The shaft carries a 1 kg aluminium pump rotor at 54,000 rpm in vacuum. Heights in mm from the underside of its ball bearing.

Ball bearing 8 x 22 x 7 at 0 to 7, changed from below with the rotor in place; the room beneath it is 19 across and 11 deep. Balance ring, bore 11, pressed on at 15 to 24. Motor magnet, bore 12, bonded at 24 to 48. Rotor hub, bore 14 H7, at 102 to 133.5; it may be warmed to 120 °C at most for fitting and must have no play at speed. Above the hub, a 24 mm recess is free up to 145. A safety bearing, bore 5, at 146.7 to 151.7 must be touched only after 0.15 of sideways movement. In assembly it comes down from above and must find the shaft by 165; the space ends at 168.

Thrust on the ball bearing is about 80 N. Seen from the top, it turns clockwise. 3,000 a year.

Five close fits on one axis call for grinding, so the shaft is turned from 420 stainless, hardened to 34 HRC and ground on its seats.

The hub seat is 14.04 mm, a 0.04 mm shrink fit. Cooled in liquid nitrogen, the shaft still drops into the hub at 120 °C. The ball bearing's seat is 7.996 mm, a push fit, so that the bearing can be changed; a nut on an M8 x 0.75 thread clamps it against a shoulder. The balance ring's seat is 11.024 mm for a press fit, and the magnet's is 11.96 mm to leave room for adhesive. Between motor and hub the shaft is 18 mm thick.

The hub's nut runs on M10 x 1, left-hand, so that run-up tightens it. The tip is 4.7 mm, which gives the 0.15 mm gap, and it ends at 166 so the safety bearing finds it in time. A 4 mm hexagon socket in the lower end holds the shaft while its nuts are turned.

CAD program (CadQuery, mm):

```python
"""Shaft. z = 0 is its lower end, 9 mm below the ball bearing's underside. SEAT_Z and SEAT_TOP count from ROTOR_Z,
the other heights ending in _Z from the pump's underside, 17 mm below the bearing's."""

from math import sqrt
import cadquery as cq

EDGE = 0.4
MOTOR_MAGNET_Z = 41
MOTOR_MAGNET_H = 24
BEARING_Z = 17
CATCH_Z = 31.5
CATCH_GAP = 0.5
ROTOR_Z = 100
BALANCE_RING = (5.5, 9.75, MOTOR_MAGNET_Z - CATCH_Z - CATCH_GAP)
SEAT_R = 7
SEAT_Z = 19
SEAT_TOP = 50.5
SEAT_SHRINK = 0.04
SHAFT_Z, SHAFT_L, SHAFT_R, SAFETY_GAP, SAFETY_BEARING = 8, 175, 9, 0.15, (2.5, 5.5, 5)  # a 685
SHAFT_KEY, SHAFT_KEY_DEPTH, SHAFT_KEY_HOLE = 4, 4.5, (4.1, 6)  # a hexagon key holds the shaft against its nuts
ROTOR_NUT = (10, 1, 18, 14, 11)


def shaft_seats():
    """The ground lengths (radius, from, to): ball bearing (a push fit that the nut clamps), balance ring, motor magnet,
    shrink fit, and the tip, which the safety bearing finds as it comes down."""
    return [(r, z0 - SHAFT_Z, z1 - SHAFT_Z) for r, z0, z1 in (
        (3.998, BEARING_Z + 0.5, BEARING_Z + 7), (BALANCE_RING[0] + 0.012, BEARING_Z + 7, MOTOR_MAGNET_Z + 0.5),
        (5.98, MOTOR_MAGNET_Z + 0.5, MOTOR_MAGNET_Z + MOTOR_MAGNET_H),
        (SEAT_R + SEAT_SHRINK / 2, ROTOR_Z + SEAT_Z, ROTOR_Z + SEAT_TOP - 1.5),
        (SAFETY_BEARING[0] - SAFETY_GAP, ROTOR_Z + SEAT_TOP + ROTOR_NUT[-1], SHAFT_Z + SHAFT_L))]


def shaft_profile():
    bearing, ring, magnet, hub, tip = shaft_seats()
    points = [(3.4, 0), (4, 0.6), (4, bearing[1] - 1)]  # M8 x 0.75
    for r, z0, z1 in (bearing, ring, magnet, (SHAFT_R, magnet[2], hub[1])):
        points += [(r, z0), (r, z1)]
    for r, z0, z1, edge in ((*hub, EDGE), (ROTOR_NUT[0] / 2, hub[2], tip[1], 0.7), (*tip, 1.2)):
        points += [(r, z0), (r, z1 - edge), (r - edge, z1)]
    return points


# root radius, middle height, width
SHAFT_RELIEFS = [(3.4, BEARING_Z - SHAFT_Z - 0.25, 1.5), (4.3, ROTOR_Z + SEAT_TOP - SHAFT_Z - 0.25, 2.5)]

shaft = (
    cq.Workplane("XZ")
    .polyline(shaft_profile() + [(0, SHAFT_L), (0, 0)])
    .close()
    .revolve(360, (0, 0, 0), (0, 1, 0))
)
for r, z, w in SHAFT_RELIEFS:
    shaft = shaft.cut(cq.Workplane("XY", origin=(0, 0, z - w / 2)).circle(r + 4).circle(r).extrude(w))

key_hole = cq.Workplane("XY").circle(SHAFT_KEY_HOLE[0] / 2).extrude(SHAFT_KEY_HOLE[1])
key = cq.Workplane("XY").polygon(6, 2 * SHAFT_KEY / sqrt(3)).extrude(SHAFT_KEY_DEPTH)

result = shaft.cut(key_hole).cut(key)
```
